Sensors outside an air cylinder find the piston by a ring magnet, 11 mm outside, 8 mm inside and 3 mm long, made of brittle bonded powder. This part holds the magnet just ahead of the piston, in a 12 mm bore. It sits on a 4.17 mm journal and is clamped with about 1,000 N between the rod's 5.96 mm shoulder in front and the piston's flat face behind. A rubber pad 10 mm across, with a 5.8 mm bore, is bonded to its front and passes on up to 420 N at the end of the stroke. One goes in each of 3,000 cylinders a year.

The carrier must not short-circuit the magnet's field, so steel is out. It is turned from 6061-T6, with hub, flange and bore in one chucking.

The hub is 7.9 mm across and 3.2 mm long. The magnet is 3 mm long, so the clamping force runs through the hub and the brittle ring keeps 0.2 mm of play.

The flange in front is 11.3 mm across and 0.8 mm thick. It traps the magnet and backs the whole pad, and still clears the bore by 0.35 mm all round. The part of the pad outside the hub brings about 240 N. At the flange's root that is 240/(π x 7.9 x 0.8) = 12 MPa in shear. Bending asks more: this load acts about 0.55 mm outside the hub, which makes 6 x 240 x 0.55/(π x 7.9 x 0.8²) = 50 MPa. 6061-T6 yields at about 275 MPa and endures about 95 MPa in fatigue, so 0.8 mm is enough.

The 4.2 mm bore centres the part on the journal. Its front edge is chamfered 0.3 mm to clear the corner under the rod's shoulder.

The part in build123d (millimetres):

```python
"""Magnet carrier. Its flange backs the front pad, and traps the magnet against the piston."""

from build123d import *

BREAK = 0.3  # chamfer on the bore's front edge
PILOT = 4.2
HUB_D, HUB_L, FLANGE_D, FLANGE_L = 7.9, 3.2, 11.3, 0.8  # magnet carrier
CARRIER_L = FLANGE_L + HUB_L


def half_section(*points):
    """An outline of (radius, z) points, to be revolved about Z."""
    with BuildSketch(Plane.XZ) as section:
        Polygon(*points, align=None)
    return section.sketch


bore, hub = PILOT / 2, HUB_D / 2
with BuildPart() as carrier:
    revolve(half_section((bore + BREAK, 0), (FLANGE_D / 2, 0), (FLANGE_D / 2, FLANGE_L), (hub, FLANGE_L), (hub, CARRIER_L - 0.2), (hub - 0.2, CARRIER_L),
                         (bore, CARRIER_L), (bore, BREAK)), Axis.Z)

result = carrier.part
```
